A robot vacuum's fan weighs 0.16 kg and spins at 18,000 rpm. It hums through the body if its three ears stand straight on plastic posts. Design what goes between ear and post; 600,000 are needed a year.

1. Posts: 5.4 mm across, with a hole for a 2.6 mm thread-forming screw.
2. Ears: 9 mm wide, with a 2.9 mm hole for that screw.
3. With the ears right on the posts, the fan's underside would touch the duct's roof. A foam ring 3 mm thick lies there, and it must end up squeezed by between a quarter and a half.
4. The air about it is warm and dry. It should last as long as the robot.

Vibration at 18,000 / 60 = 300 Hz calls for something soft under each ear, and the foam ring sets how high it may be. The fan must stand between 1.5 and 2.25 mm above its posts. A thickness of 2 mm squeezes the foam by a third, with room for the rubber to settle under the screw.

EPDM keeps its spring in warm air for years. The washer is 9 mm across, like the ear, so it covers the whole post, and its 3 mm hole lets the screw pass freely. A flat ring can be cut from sheet with a steel-rule die.

With a washer only under the ear, the screw's head touches the ear from above, and steel is far stiffer than rubber, so most of the vibration passes through the screw and the hum stays. A second such washer therefore goes between the ear and the screw's head; that makes six for each fan, or 1,200,000 a year, twice the number in the brief. Both are of soft EPDM, about 40 Shore A. Whoever chooses the fan's screws is asked for 12 mm ones instead of 10 mm: two washers and the ear take 2 mm each, which leaves 6 mm in the post, as much as the shorter screw has with one washer. Some vibration will still pass wherever the screw touches the side of the ear's hole, which leaves it only 0.15 mm all round. The screw should be driven only until the rubber begins to bulge.

The part in build123d (millimetres):

```python
"""Fan mount: one lies under each ear, and one between the ear and its screw's head."""

from build123d import *

def disc(diameter, *centres):
    with BuildSketch() as sketch:
        with Locations(*(centres or [(0, 0)])):
            Circle(diameter / 2)
    return sketch.sketch


def prism(shapes, start, end, draft=0, plane=Plane.XY):
    """Sketches extruded from start to end along the plane's normal: true size at start, narrower toward end by the draft."""
    solids = []
    for shape in shapes if isinstance(shapes, list) else [shapes]:
        for face in shape.faces():
            solid = Solid.extrude(face.moved(Pos(0, 0, start)), (0, 0, end - start))
            if draft:
                flanks = [flank for flank in solid.faces() if abs(flank.normal_at().Z) < 0.5]
                solid = solid.draft(flanks, Plane((0, 0, start), z_dir=(0, 0, end - start)), draft)
            solids.append(solid.moved(plane.location))
    return solids


def pad(*feature, **words):
    add(prism(*feature, **words))


shape = disc(9) - disc(3)
thickness = 2

with BuildPart() as piece:
    pad(shape, 0, thickness)

result = piece.part
```
